Backbone of a 450 g radio-controlled toy car for dry floors; 60,000 a year. Datum: floor, midway between the wheels; x left, y rear, z up, in mm.
- Struts: four 4.8 balls at ±20/±45.6/77.5 on 2.5 screws along x; each pushes up with 40 N in a landing.
- Two suspension caps: undersides z 48, seats z 53, pegs 1.8 at ±9.6/±16, screws at ±21.2/±13 and ±21.2/±19.
- Lower links: four 4.8 balls at ±26/±16/50.55, on 2 mm pins along x that end at x ±27.8; the tub's side walls keep the pins in.
- Battery 15×53 across the car at y 1.7, with a 15×6.2×3.2 plug; door screw M2 at 0/13, door tongues at x ±13.
- Board 45×36 at 0/−22/69.3; screws at −19.3/−15 and 19.3/−37.
- Aerial, a 0.6 wire from the board, stands upright at 19.5/9.1.
- Cockpit screws at 7/−52.5 and −7/51, z 77.5.
- Cage sides at x ±27.05; screws at y −18.4 and 22, z 66.2.
- Switch 12.7×6.9×8 at y −14.4; loudspeaker 20 across at y −26.3, z 61.
- Wishbone fingers, 2.4 wide, sweep y ±47 to ±56.
- Axle plugs, 13.8×4.5, pass the floor.

So many neighbours at fixed places call for one moulding. I choose ABS with 1.3 mm walls and 1 degree of draft: it is tough, and it takes tapping screws in cored holes.

The strut loads decide the structure. Each ball stands 6.5 mm outside the narrow nose or tail, so 40 N bends its 5.8 mm boss with 260 N mm, about 14 MPa. That is easy for ABS, but the thin wall behind would flex. Two girders, up to 2.2 mm thick, therefore run the length of the tub from boss to boss and tie into the battery bay, which is a box in the middle, open below and with a window for the battery's leads. A bulkhead joins each pair of bosses.

Two cradles in the bay fit the battery with 0.6 mm to spare. The door's screw gets a brass insert, because it is opened for every charge. Slots in the floor let out the sound and pass the fingers and plugs. Only the holes along x, in the strut bosses and the cage's ears, need slides.

The part in FreeCAD (millimetres):

```python
"""Chassis tub."""

import math
import FreeCAD as App
import Part
from FreeCAD import Vector

DRAFT = 1  # degrees, on moulded walls
FINE_DRAFT = 0.6  # on ribs, bosses and bores
WALL = 1.3
SCREW_D = 2
PILOT_D = 1.6
CLEAR_D = 2.3
BOSS_D = 4.2
PIVOT = (16, 50.55)
TOWER_X, TOWER, TOWER_THREAD, TOWER_D = 20, (45.6, 77.5), 7.2, 5.8
TOWER_SCREW_D = 2.5
BALL_D = 4.8
ARM_X = 13
ARM_GAP = 2.8
TUB_X, BELLY_Z, RIM_Z, FLOOR_Z, NOSE_X, PLATE_T = 30, 48, 63, 57.6, 13.5, 1.5
TUB_SIDE = [(-42, 63), (-20, BELLY_Z), (18, BELLY_Z), (29.5, 60.5)]
TUB_RIM = [(-42.6, TOWER[1]), (-42, 67.5), (-24, RIM_Z), (29.5, RIM_Z), (42, TOWER[1])]
NOSE_UNDER = [(-59, 70), (-45, 67), (-35, FLOOR_Z), (26.8, FLOOR_Z), (58, 70)]
SILL_BEAD, NOSE_LIP, NOSE_RIB_X = (1.4, 2), 2.4, 9
BAY_X = 27.2
BAY_Y = 9.4
BAY_TOP = 65.6
BATTERY_D = 15
BATTERY_Y = 1.7
BATTERY_PLAY = 0.6
GIRDER_X, BULKHEAD_Y = (10.35, 12.55), (43, 44.4)  # they carry the struts' load to the battery bay
GIRDER = [(-47, TOWER[1]), (-40.9, TOWER[1]), (-40.5, 68.4), (-39, 68.2), (-38, 67, 1.5), (-35.6, 67, 1.5), (-34, 68.3), (-14, 68.3), (-10.2, BAY_TOP + WALL), (10.2, BAY_TOP + WALL), (18.5, 71.3), (29, TOWER[1]), (47, TOWER[1])]  # its top edge
PLATE_Y = (10.3, 21.1)
PLATE_LUG_H = 5
PLATE_PEG_X = 9.6
PLATE_SCREWS = [(21.2, PIVOT[0] + way * 3) for way in (-1, 1)]  # one on each side of the pin, close to the link
DOOR_SCREW_Y = 13
INSERT_D = 3
INSERT_L = 4
TONGUE_X = 13
KEEPER_T = 0.3
SWITCH_Y = -14.4
SWITCH_SIZE = (12.7, 6.9, 8)
SPEAKER_AT, SPEAKER_D = (0, -26.3, 61), 20
BOARD_AT = (0, -22, 69.3)
BOARD_HOLES = [(-19.3, 7), (19.3, -15)]
AERIAL_AT = (19.5, 15.4)
AERIAL_POST = (9.1, 82)
RIBBON_HOLE = (-4.4, 10.2, 37.7, 42.95)
BAY_WINDOW = (-6, 4.8, -7, 62.6)  # from and to along x, its edge in the roof, its sill; passes the battery's plug
COCKPIT_SCREWS = [(7, -52.5), (-7, 51)]
CAGE_X = 28.5
DOWEL_D = 1.8
PANEL_SCREWS_LOW = [(-18.4, 66.2), (22, 66.2)]
FLAT = App.Placement()
SIDE = App.Placement(Vector(), App.Rotation(Vector(1, 1, 1), 120))  # (y, z) rising along x
FRONT = App.Placement(Vector(), App.Rotation(Vector(1, 0, 0), 90))  # (x, z) rising toward the nose
BOTH = (-1, 1)
CLEVIS_GAP = BALL_D


def tan(degrees):
    return math.tan(math.radians(degrees))


def rect(x0, x1, y0, y1):
    return [(x0, y0), (x1, y0), (x1, y1), (x0, y1)]


def sketch(points, inset=0, r=0, z=0, on=FLAT):
    """A closed outline through (x, y) or (x, y, corner radius), set in by inset, at the height z."""
    spots, corners = [Vector(p[0], p[1], z) for p in points], []
    turn = math.copysign(1, sum(a.x * b.y - b.x * a.y for a, b in zip(spots, spots[1:] + spots[:1])))
    for k, p in enumerate(spots):
        a, b = (spots[k - 1] - p).normalize(), (spots[(k + 1) % len(spots)] - p).normalize()
        half, middle, way = math.acos(max(a.dot(b), -1)) / 2, (a + b).normalize(), math.copysign(1, b.cross(a).z * turn)
        radius = points[k][2] if len(points[k]) > 2 else r
        radius = radius and max(radius - inset * way, 0.05)
        p = p + middle * (inset * way / math.sin(half))
        start, crown, end = p + a * (radius / math.tan(half)), p + middle * (radius / math.sin(half) - radius), p + b * (radius / math.tan(half))
        corners.append((on.multVec(start), on.multVec(crown), on.multVec(end), radius))
    edges = []
    for (start, crown, end, radius), after in zip(corners, corners[1:] + corners[:1]):
        if radius:
            edges.append(Part.Arc(start, crown, end).toShape())
        edges.append(Part.LineSegment(end, after[0]).toShape())
    return Part.Wire(edges)


def slab(points, z0, z1, draft=DRAFT, r=0, inset=0, on=FLAT):
    """An outline extruded from z0 to z1, narrowing by the draft."""
    foot = sketch(points, inset, r, z0, on)
    if not draft:
        return Part.Face(foot).extrude(on.Rotation.multVec(Vector(0, 0, z1 - z0)))
    return Part.makeLoft([foot, sketch(points, inset + abs(z1 - z0) * tan(draft), r, z1, on)], True, True)


def block(x0, x1, y0, y1, z0, z1):
    return Part.makeBox(abs(x1 - x0), abs(y1 - y0), abs(z1 - z0), Vector(min(x0, x1), min(y0, y1), min(z0, z1)))


def peg(x, y, d, z0, z1, draft=FINE_DRAFT, on=FLAT):
    """A round boss or hole, d across at z0, narrowing by the draft toward z1."""
    high = abs(z1 - z0)
    foot, way = on.multVec(Vector(x, y, z0)), on.Rotation.multVec(Vector(0, 0, math.copysign(1, z1 - z0)))
    if not draft:
        return Part.makeCylinder(d / 2, high, foot, way)
    return Part.makeCone(d / 2, d / 2 - high * tan(draft), high, foot, way)


def pilot(x, y, z0, z1):
    """A cored hole for a tapping screw, its mouth at z0."""
    return peg(x, y, PILOT_D + abs(z1 - z0) * tan(FINE_DRAFT), z0, z1)


def spun(profile, at=(0, 0), on=FLAT):
    """A profile of (radius, height) revolved about the plane's normal."""
    solid = Part.Face(sketch(profile, on=FRONT)).revolve(Vector(0, 0, 0), Vector(0, 0, 1), 360)
    return solid.translated(Vector(at[0], at[1], 0)).transformed(on.toMatrix())


def merged(solids):
    return solids[0].multiFuse(solids[1:])


def pivot_bore(y, z, face, way, thread, d=SCREW_D, reach=60):
    """The holes for a pivot screw that comes along x from the side way; its ball seats at x = face."""
    deep, core, clear = thread + 1.4, PILOT_D / SCREW_D * d / 2, d / 2 + 0.1
    taper = deep * tan(FINE_DRAFT) / 2
    profile = [(0, -deep), (core - taper, -deep), (core + taper, -0.3), (clear, 0), (clear, reach), (0, reach)]
    return spun(profile, on=App.Placement(Vector(face, y, z), App.Rotation(Vector(0, 0, 1), Vector(way, 0, 0))))


def bore_with_lead_in(x, y, d, mouth, end, lead=0.3):
    way = math.copysign(1, end - mouth)
    return spun([(0, mouth - way), (d / 2 + lead, mouth - way), (d / 2 + lead, mouth), (d / 2, mouth + way * lead), (d / 2, end), (0, end)], (x, y))


def both_ends(solid):
    return [solid, solid.mirror(Vector(0, 0, 0), Vector(1, 0, 0))]


def both_trains(solid):
    return [solid, solid.rotated(Vector(0, 0, 0), Vector(0, 0, 1), 180)]


def across(points, half, inset=0):
    """A side outline (y, z) extruded to both sides."""
    return slab(points, -half, half, 0, 0, inset, SIDE)


def tapered(points, half, widest, way=1, inset=0):
    """The same with drafted sides: half wide at the height widest, narrowing upward (way 1) or downward (-1)."""
    ends = [(half - inset - way * rise * tan(DRAFT), widest + rise) for rise in (-40, 40)]
    return across(points, half + 2, inset).common(slab(ends + [(-x, z) for x, z in ends[::-1]], -100, 100, 0, on=FRONT))


def four(x, y):
    return [(a * x, b * y) for a in BOTH for b in BOTH]


def tub_outlines(over=0):
    """Side outlines of the tub, its nose and its tail; over lifts their open tops."""
    lift = lambda points: [(y, z + over) for y, z in points]
    (nose_y, _), (tail_y, _) = NOSE_UNDER[0], NOSE_UNDER[-1]
    main = [TUB_SIDE[0], *(TUB_SIDE[1:3] if not over else NOSE_UNDER[2:4]), TUB_SIDE[3], *lift([(29.6, RIM_Z), TUB_RIM[2], (-42.1, TUB_RIM[1][1])])]
    nose = [*NOSE_UNDER[:3], (-30, FLOOR_Z), *lift([(-30, RIM_Z), *TUB_RIM[1::-1], (nose_y - 0.2, TOWER[1])])]
    tail = [(22, FLOOR_Z), *NOSE_UNDER[3:], *lift([(tail_y + 0.2, TOWER[1]), *TUB_RIM[:2:-1], (22, RIM_Z)])]
    return main, nose, tail


def tub_rooms(wall=WALL):
    return [tapered(points, half, widest, -1, wall) for points, half, widest in zip(tub_outlines(12), (TUB_X, NOSE_X, NOSE_X), (RIM_Z, TOWER[1], TOWER[1]))]


def tub_bores():
    bores = [pivot_bore(end * TOWER[0], TOWER[1], way * (TOWER_X - BALL_D / 2), way, TOWER_THREAD, TOWER_SCREW_D) for way in BOTH for end in BOTH]
    return bores + [peg(y, z, PILOT_D, way * 22.6, way * 60, 0, SIDE) for y, z in PANEL_SCREWS_LOW for way in BOTH]


def bay_window():
    x0, x1, edge, sill = BAY_WINDOW
    return slab(rect(x0, x1, -BAY_Y - 2, edge), sill, BAY_TOP + 2, -3, 0.5)


def plate_screws():
    return [place for screw in PLATE_SCREWS for place in four(*screw)]


plate, lugs, top, inner = BELLY_Z + PLATE_T, BELLY_Z + PLATE_LUG_H, FLOOR_Z + WALL, TUB_X - WALL - 0.1
hang = lambda x0, x1, y0, y1, end=plate: slab(rect(x0, x1, y0, y1), FLOOR_Z + 0.5, end, FINE_DRAFT)
corners = lambda solid: [s for one in both_ends(solid) for s in both_trains(one)]

tub = merged([tapered(points, half, widest, -1) for points, half, widest in zip(tub_outlines(), (TUB_X, NOSE_X, NOSE_X), (RIM_Z, TOWER[1], TOWER[1]))])
(out, high), (nose_y, nose_z), (chin_y, chin_z) = SILL_BEAD, *NOSE_UNDER[:2]
tub = tub.multiFuse(both_ends(slab([(TUB_X - 1, RIM_Z - high), (TUB_X + out - 0.1, RIM_Z - high + 0.4, 0.8), (TUB_X + out, RIM_Z), (TUB_X - 1, RIM_Z)], -TUB_RIM[3][0], -TUB_RIM[2][0], 0, on=FRONT)))
tub = tub.fuse(slab(rect(0.2 - NOSE_X, NOSE_X - 0.2, nose_y + 0.05, nose_y + 1.5), nose_z + 0.2, nose_z - NOSE_LIP, 2))
tub = tub.multiFuse(both_ends(slab([(nose_y + 1, nose_z), (nose_y + 1, nose_z - NOSE_LIP + 0.3), (chin_y + 2.4, chin_z - 2), (chin_y, chin_z + 0.4)], NOSE_RIB_X - 0.55, NOSE_RIB_X + 0.55, 0, on=SIDE)))
tub = tub.cut(tub_rooms())
tub = tub.cut(slab(rect(-inner, inner, -50, 40), BELLY_Z - 1, FLOOR_Z, FINE_DRAFT))
tub = tub.cut(both_trains(slab(rect(-inner - 0.5, inner + 0.5, BAY_Y + 2, PLATE_Y[1] + 1), BELLY_Z - 0.1, BELLY_Z + 1.2, 24)))  # lead-in for the links' balls

# battery bay with two cradles
tub = tub.multiFuse([slab(rect(-x, x, -BAY_Y - 1.3, BAY_Y + 1.3), FLOOR_Z + 0.5, z, FINE_DRAFT) for x, z in ((BAY_X + 0.9, BAY_TOP + WALL), (inner + 0.6, RIM_Z - 0.1))] + [hang(-inner - 0.3, inner + 0.3, -BAY_Y - 1.4, BAY_Y + 1.4)])
room = BATTERY_D + BATTERY_PLAY
cradles = [slab(rect(x - 0.7, x + 0.7, -12, 12), BAY_TOP + 1, plate + room / 2 + 2, FINE_DRAFT).cut(peg(BATTERY_Y, plate + room / 2, room, -30, 30, 0, SIDE)) for x in (-16, 16)]
tub = tub.cut(slab(rect(-BAY_X, BAY_X, -BAY_Y - 0.1, BAY_Y + 0.1), BELLY_Z, BAY_TOP, FINE_DRAFT).cut(cradles))

# seats, posts and bosses for the pivot caps, the door's boss, and the switch's pocket
(x, far), y = PLATE_SCREWS[-1], PIVOT[0]
for seat in (hang(ARM_X + ARM_GAP / 2 + 0.1, x, y - 0.7, y + 0.7, lugs), hang(x - 1.4, x + 1.4, BAY_Y + 1, far, lugs), hang(PLATE_PEG_X - 2.1, ARM_X - ARM_GAP / 2, y - 2, y + 2, lugs)):
    tub = tub.multiFuse(corners(seat))
tub = tub.multiFuse(corners(hang(x - 1.4, x + 1.4, BAY_Y + 1, far, top + 0.7)))
tub = tub.multiFuse([peg(x, y, BOSS_D + 0.2, FLOOR_Z + 0.5, z) for x, y in plate_screws() for z in (lugs, top + 0.8)] + [peg(0, DOOR_SCREW_Y, 2 * INSERT_D + 0.2, FLOOR_Z + 0.5, plate + KEEPER_T)])
long, wide = SWITCH_SIZE[0] / 2 + 0.1, SWITCH_SIZE[1] / 2 + 0.1
tub = tub.fuse(hang(-long - 1.2, long + 1.2, SWITCH_Y - wide - 1.3, -BAY_Y - 1))
tub = tub.cut(slab(rect(-long - 0.05, long + 0.05, SWITCH_Y - wide - 0.05, SWITCH_Y + wide + 0.05), BELLY_Z, FLOOR_Z, FINE_DRAFT))
tub = tub.cut(both_ends(block(TONGUE_X - 1.1, TONGUE_X + 1.1, -BAY_Y - 2, -BAY_Y + 1, BELLY_Z, plate + 2.9)))
tub = tub.cut([pilot(x, y, lugs, lugs + 5.6) for x, y in plate_screws()] + [bore_with_lead_in(x, y, DOWEL_D + 0.1, lugs, lugs + 3) for x, y in four(PLATE_PEG_X, PIVOT[0])])
tub = tub.cut([bore_with_lead_in(0, DOOR_SCREW_Y, INSERT_D, plate + KEEPER_T, plate + KEEPER_T + INSERT_L), peg(0, DOOR_SCREW_Y, CLEAR_D + 0.2, plate, FLOOR_Z)])

# ears for the cage, strut towers, bosses for board and cockpit, the loudspeaker's seat
for y, z in PANEL_SCREWS_LOW:
    tub = tub.multiFuse(both_ends(slab(rect(22.8, CAGE_X - 1.45, y - 2.2, y + 2.2), FLOOR_Z + 0.5, z + 2.2, FINE_DRAFT)) + both_ends(slab(rect(26, inner + 0.8, y - 0.6, y + 0.6), FLOOR_Z + 0.5, RIM_Z - 0.2, FINE_DRAFT)))
tub = tub.multiFuse(corners(peg(*TOWER, TOWER_D, NOSE_X - WALL + 0.05, TOWER_X - CLEVIS_GAP / 2, 0, SIDE)))
posts = [(BOARD_AT[0] + x, BOARD_AT[1] + y, BOARD_AT[2]) for x, y in BOARD_HOLES] + [(x, y, TOWER[1]) for x, y in COCKPIT_SCREWS]
hull = merged(tub_rooms(WALL / 3))
tub = tub.multiFuse([peg(x, y, BOSS_D, z, FLOOR_Z, -FINE_DRAFT).common(hull) for x, y, z in posts + [(-BOARD_HOLES[1][0], BOARD_AT[1] + BOARD_HOLES[1][1], BOARD_AT[2])]])
tub = tub.fuse(peg(14, -6, 3, BAY_TOP + 1, BOARD_AT[2]))
x, (y, z) = BOARD_AT[0] + AERIAL_AT[0], AERIAL_POST  # a channel that holds the aerial upright
tub = tub.fuse(slab(rect(x - 1.8, x + 1.8, y - 1.1, y + 1.5), BAY_TOP + 0.6, z, FINE_DRAFT).cut(slab(rect(x - 0.5, x + 0.5, y - 2, y + 0.3), BAY_TOP + WALL + 2, z + 1, -FINE_DRAFT)))

# two girders from tower to tower, a bulkhead between each pair of towers, and a column round each tower screw
foot = [(47, FLOOR_Z), (BAY_Y + 0.6, FLOOR_Z), (BAY_Y + 0.6, BAY_TOP + 0.6), (-BAY_Y - 0.6, BAY_TOP + 0.6), (-BAY_Y - 0.6, FLOOR_Z), (-47, FLOOR_Z)]
girder = across(GIRDER + foot, TUB_X).common(slab(rect(*GIRDER_X, -50, 50), FLOOR_Z, TOWER[1] + 1, FINE_DRAFT))
half = [(4, BULKHEAD_Y[1]), (GIRDER_X[0] + 0.5, TOWER[0] + 0.6), (GIRDER_X[1] - 0.5, TOWER[0] + 0.6), (GIRDER_X[1] - 0.5, BULKHEAD_Y[0])]
bulkhead = slab(half + [(-x, y) for x, y in half[::-1]], 64, TOWER[1] + 1.8, FINE_DRAFT)
column = slab([(TOWER[0] - 2.5, 64), (TOWER[0] + 2.5, 64), (TOWER[0] + 2.35, TOWER[1] + 2.4, 2.2), (TOWER[0] - 2.35, TOWER[1] + 2.4, 2.2)], 0, NOSE_X, 0, on=SIDE)
column = column.common(slab(rect(TOWER_X - BALL_D / 2 - TOWER_THREAD - 0.3, NOSE_X - 0.7, 30, 60), 64, TOWER[1] + 3, FINE_DRAFT))
tub = tub.multiFuse([s.common(hull) for s in both_ends(girder) + [s for one in (bulkhead, *both_ends(column)) for s in both_trains(one)]])
tub = tub.cut([pilot(x, y, z, z - 5.6) for x, y, z in posts])
r, seat = SPEAKER_D / 2, SPEAKER_AT[2]
tub = tub.fuse(spun([(r - 1.6, top - 0.5), (r + 1.3, top - 0.5), (r + 1.25, seat + 1.4), (r + 0.15, seat + 1.4), (r + 0.1, seat), (r - 1.6, seat)], SPEAKER_AT[:2]).common(hull))
tub = tub.cut([slab(rect(-w, w, SPEAKER_AT[1] + y - 0.9, SPEAKER_AT[1] + y + 0.9), FLOOR_Z - 0.1, top + 0.1, 0, 0.8) for y, w in ((3, 6.4), (0, 7.4), (-3, 6.4))])

# ways for the leads with their plugs, and for the wishbones' fingers
tub = tub.cut(both_trains(slab(rect(*RIBBON_HOLE), FLOOR_Z, 70, 0, 0.4)) + [bay_window()])
tub = tub.cut(slab(rect(-5.7, 5.7, SWITCH_Y - 2.2, SWITCH_Y + 2.2), FLOOR_Z - 0.1, top + 5, 0, 0.5))
tub = tub.cut(both_trains(slab(rect(-2, 2, 46.5, 56.4), 60, 74, 0, 0.8)))
tub = tub.cut(tub_bores())

result = tub.removeSplitter()
Part.show(result)
```
